We need 200 covers a year for the upper arms of an indoor robot. Heights count down from the shoulder's axis. At 74 mm the shoulder's own cover ends, 110 mm wide fore and aft and 96 sideways. At 210.3 mm a ring of 96 mm diameter begins; it turns with the lower arm, and its zero position has to be readable against the cover, on the side away from the body.

Inside are a tube and a drive, both 85 mm in diameter. The tube has two M3 threads at 80 mm, pointing outward 30 degrees to either side of the direction toward the body. The cover must go on from below, over the drive. It carries nothing but the odd knock.

The cover has to lead an oval into a circle: 110 by 96 mm at the top, 95 mm round at the bottom. It is one closed tube, so no seam shows, and it is printed upright in ASA and painted; a moulded tube would need a long core for 200 pieces a year.

The wall is 2.2 mm. At the round end that leaves 2.8 mm to the drive, so the sleeve slides on from below. Two solid columns, 10 mm thick, fill the gap at the screws. They stop at the tube's surface, just wide enough to pass the drive. M3 × 8 screws sit on them in recesses, on the side toward the body, where they are least seen.

The ends stop 0.3 mm short of both neighbours. A notch 1.4 mm wide and 8 mm long at the lower edge, on the outer side, is the zero mark. The ring is plain on that side, and against a plain ring zero can't be read. So the ring's designer is asked for a notch 1.4 mm wide, 8 mm long and 0.7 mm deep, down from the ring's upper edge and in line with the cover's when the joint stands at zero. There it falls midway between two of the ring's screws, where the ring is 5.3 mm thick.

The model, in build123d:

```python
"""Upper arm sleeve."""

import math
from bisect import bisect
from functools import cache
from itertools import accumulate
from build123d import *

X, Y, Z = Vector(1, 0, 0), Vector(0, 1, 0), Vector(0, 0, 1)
DOWN = (Align.CENTER, Align.CENTER, Align.MAX)
CUT = Mode.SUBTRACT


def frame(origin=(0, 0, 0), z=Z, x=None):
    """A place at origin whose z axis points along z."""
    z = Vector(z).normalized()
    return Location(Plane(origin, x_dir=x if x is not None else X - z * z.X if abs(z.X) < 0.9 else Y - z * z.Y, z_dir=z))


def polar(r, angle):
    return r * math.cos(math.radians(angle)), r * math.sin(math.radians(angle))


def lifted(spots, height):
    return [s * Pos(0, 0, height) for s in spots]


def rod(diameter, a, b):
    a, b = Vector(a), Vector(b)
    return Solid.make_cylinder(diameter / 2, (b - a).length, Plane(frame(a, b - a)))


def brick(x0, x1, y0, y1, z0, z1):
    return Solid.make_box(abs(x1 - x0), abs(y1 - y0), abs(z1 - z0), Plane((min(x0, x1), min(y0, y1), min(z0, z1))))


def holes(spots, diameter, depth):
    """Plain holes, down from each spot."""
    with Locations(*spots):
        Cylinder(diameter / 2, depth, align=DOWN, mode=CUT)


WALL = 2.2
SEAM = 0.3
STANDING = Plane((0, 0, 0), x_dir=Z, z_dir=Y)  # rows along z: (z, x0, x1, y0, y1, n)


def section(x, y0, y1, z0, z1, n):
    """The outline across X at x. n: 2 an ellipse, 3 full, 6 nearly square."""
    power = lambda v: math.copysign(abs(v) ** (2 / n), v)
    fine = [Vector(0, power(math.cos(t)), power(math.sin(t))) for t in (0.6 + k * math.pi / 400 for k in range(801))]
    run = [0, *accumulate((b - a).length for a, b in zip(fine, fine[1:]))]
    spots = [(max(bisect(run, s := run[-1] * k / 28) - 1, 0), s) for k in range(28)]
    sized = lambda v: Vector(0, v.Y * (y1 - y0) / 2, v.Z * (z1 - z0) / 2)
    points = [Vector(x, (y0 + y1) / 2, (z0 + z1) / 2) + sized(fine[i] + (fine[i + 1] - fine[i]) * ((s - run[i]) / (run[i + 1] - run[i]))) for i, s in spots]
    way = sized((fine[1] - fine[-2]).normalized() * (run[-1] / 28))
    return Wire([Edge.make_spline(points[:15], [way, -way], parameters=list(range(15)), scale=False),
                 Edge.make_spline(points[14:] + points[:1], [-way, way], parameters=list(range(15)), scale=False)])


def domed(row, depth):
    """Rows that close a body's end over depth."""
    x, y0, y1, z0, z1, n = row
    y, z = (y0 + y1) / 2, (z0 + z1) / 2
    return [(x - depth * (1 - math.sqrt(1 - f * f)), y + (y0 - y) * f, y + (y1 - y) * f, z + (z0 - z) * f, z + (z1 - z) * f, n) for f in (1, 0.99, 0.97, 0.93, 0.87, 0.8, 0.7, 0.6, 0.5, 0.4, 0.3, 0.2, 0.12)]


def even(rows, count):
    """Rows at even steps, on curves that pass through the given ones and never overshoot them."""
    steps = [math.hypot(b[0] - a[0], max(abs(v - u) for u, v in zip(a[1:5], b[1:5]))) for a, b in zip(rows, rows[1:])]
    rates = [[(v - u) / h for u, v in zip(a, b)] for a, b, h in zip(rows, rows[1:], steps)]
    slopes = [rates[0], *([2 * p * q / (p + q) if p * q > 0 else 0 for p, q in zip(a, b)] for a, b in zip(rates, rates[1:])), rates[-1]]
    out = []
    for i in range(count):
        s, k = i * sum(steps) / (count - 1), 0
        while k < len(steps) - 1 and s > steps[k]:
            s, k = s - steps[k], k + 1
        t, h = s / steps[k], steps[k]
        out.append([(1 + 2 * t) * (1 - t) ** 2 * a + t * (1 - t) ** 2 * h * p + t * t * (3 - 2 * t) * b + t * t * (t - 1) * h * q for a, b, p, q in zip(rows[k], rows[k + 1], slopes[k], slopes[k + 1])])
    return out


def body(rows, wall=0.0, dome=0.0, at=Plane.XY, count=20):
    """A smooth solid along X through rows (x, y0, y1, z0, z1, n); dome rounds its far end off over that depth.
    With wall: the room inside, which runs past an open end."""
    if wall:
        near = [(rows[max(k - 1, 0)], rows[min(k + 1, len(rows) - 1)]) for k in range(len(rows))]
        first, *rest, last = [(r[0], *(r[i] + wall * math.hypot(1, (b[i] - a[i]) / (b[0] - a[0])) * (1 if i % 2 else -1) for i in range(1, 5)), r[5]) for r, (a, b) in zip(rows, near)]
        rows = [(first[0] - 0.5, *first[1:]), *rest, (last[0] + (-wall if dome else 0.5), *last[1:])]
    if dome:
        rows = rows[:-1] + domed(rows[-1], dome - wall)
    return Solid.make_loft([at.location * section(*r) for r in even(rows, count)])


def posts(seats, diameter, under, over=70):
    """Columns round screws, from under their heads' seats out through the wall; they are taken off a shell's room."""
    return [rod(diameter, (s * Pos(0, 0, -under)).position, (s * Pos(0, 0, over)).position) for s in seats]


def screw_ways(seats, size, under, over=70):
    """Clearance under each seat and room for the head above it."""
    holes(seats, size + 0.5, under + 0.5)
    holes(lifted(seats, over), 2 * size + 0.8, over)


def radial(r, angles, at=Location()):
    """Places at radius r round the z axis of at, looking outward."""
    return [at * frame((*polar(r, a), 0), (*polar(1, a), 0), Z) for a in angles]


TURN_Z = -208
TUBE_TOP = -74
SLEEVE_SCREWS = radial(42.5, (60, 120), Pos(0, 0, TUBE_TOP - 6))
ARM_D = 95
SLEEVE_ROWS = [(TURN_Z - 2, -47.5, 47.5, -47.5, 47.5, 2), (-138, -47.5, 47.5, -47.5, 47.5, 2), (-102, -49.3, 49.3, -47.5, 47.5, 2.15), (TUBE_TOP - SEAM, -55, 55, -48, 48, 2.8)]


def zero_ticks(spots):
    """The marks beside a ring, by which its joint is set to zero."""
    add([s * brick(-1, 8, -0.7, 0.7, -0.7, 1) for s in spots], mode=CUT)


@cache
def make_upper_arm_sleeve():
    seats = lifted(SLEEVE_SCREWS, 2.6)
    with BuildPart() as part:
        add(body(SLEEVE_ROWS, at=STANDING, count=12))
        add(body(SLEEVE_ROWS, WALL, at=STANDING, count=12).cut(*posts(seats, 10, 2.58)), mode=CUT)
        zero_ticks(radial(ARM_D / 2, [270], Pos(0, 0, SLEEVE_ROWS[0][0])))
        screw_ways(seats, 3, 2.6)
    return part.part


result = make_upper_arm_sleeve()
```
